A robot's hand carries wafers on two fixed pins and one suction point. Design the suction point.

- The wafer's underside lies 9.5 mm above the hand's top face, level with the pins.
- The hand has a 4.1 mm hole here. An air channel runs below it, and the hand is 2.0 mm thick above that channel.
- Vacuum is -50 kPa.
- The payload of 0.5 kg is accelerated at up to 4.8 m/s² along the line from this point to its centre, and more gently across it. Count on friction of 0.2, and on suction alone.
- Room on the hand is 30 mm across.
- Wafers are flat, 150 or 200 mm, and must not be pulled out of shape.
- It works in a clean room and must wipe clean.
- 60 a year.

The sliding force is 0.5 x 4.8 = 2.4 N, so suction must press with at least 2.4/0.2 = 12 N. At 0.05 N/mm² that takes 240 mm². A recess 19 mm across gives 284 mm² and 14 N.

I turn the pad from 6061. A rubber cup would give under load and lose the level with the pins; a rigid pad keeps the 9.5 mm height. A rim 1.5 wide surrounds the recess, making the pad 22 across. The recess is only 0.3 deep, so it empties quickly. The wafer's own stiffness keeps it in shape: a standard 150 mm silicon wafer, 0.675 thick, bends by only about 0.007 across the 19 mm.

A 2 mm bore leads down through a 4 mm spigot, which centres the pad in the hand and is glued there. The spigot is 1.8 long, so it ends 0.2 short of the channel and cannot block it. The rim's outer edge and the spigot's tip are chamfered by 0.3.

The part in FreeCAD (millimetres):

```python
"""Vacuum pad."""

import FreeCAD as App
import Part
from FreeCAD import Vector

PIN_H = 9.5
PAD_D = 22
PAD_RIM = 1.5
PAD_RECESS = 0.3
PAD_BORE = 2
PAD_SPIGOT = (4, 1.8)


def turned(profile):
    """Revolves a profile of (diameter, height); a third number chamfers that corner."""
    points = []
    for before, corner, after in zip(profile[-1:] + profile, profile, profile[1:] + profile[:1]):
        here = Vector(corner[0] / 2, 0, corner[1])
        if len(corner) == 3:
            for p in (before, after):
                along = Vector(p[0] / 2, 0, p[1]) - here
                points.append(here + along.normalize() * corner[2])
        else:
            points.append(here)
    face = Part.Face(Part.makePolygon(points + points[:1]))
    return face.revolve(Vector(0, 0, 0), Vector(0, 0, 1), 360)


(spigot, deep), inside = PAD_SPIGOT, PAD_D - 2 * PAD_RIM
pad = turned([
    (PAD_BORE, -deep),
    (spigot, -deep, 0.3),
    (spigot, 0),
    (PAD_D, 0),
    (PAD_D, PIN_H, 0.3),
    (inside, PIN_H),
    (inside, PIN_H - PAD_RECESS),
    (PAD_BORE, PIN_H - PAD_RECESS),
])

result = pad
Part.show(result)
```
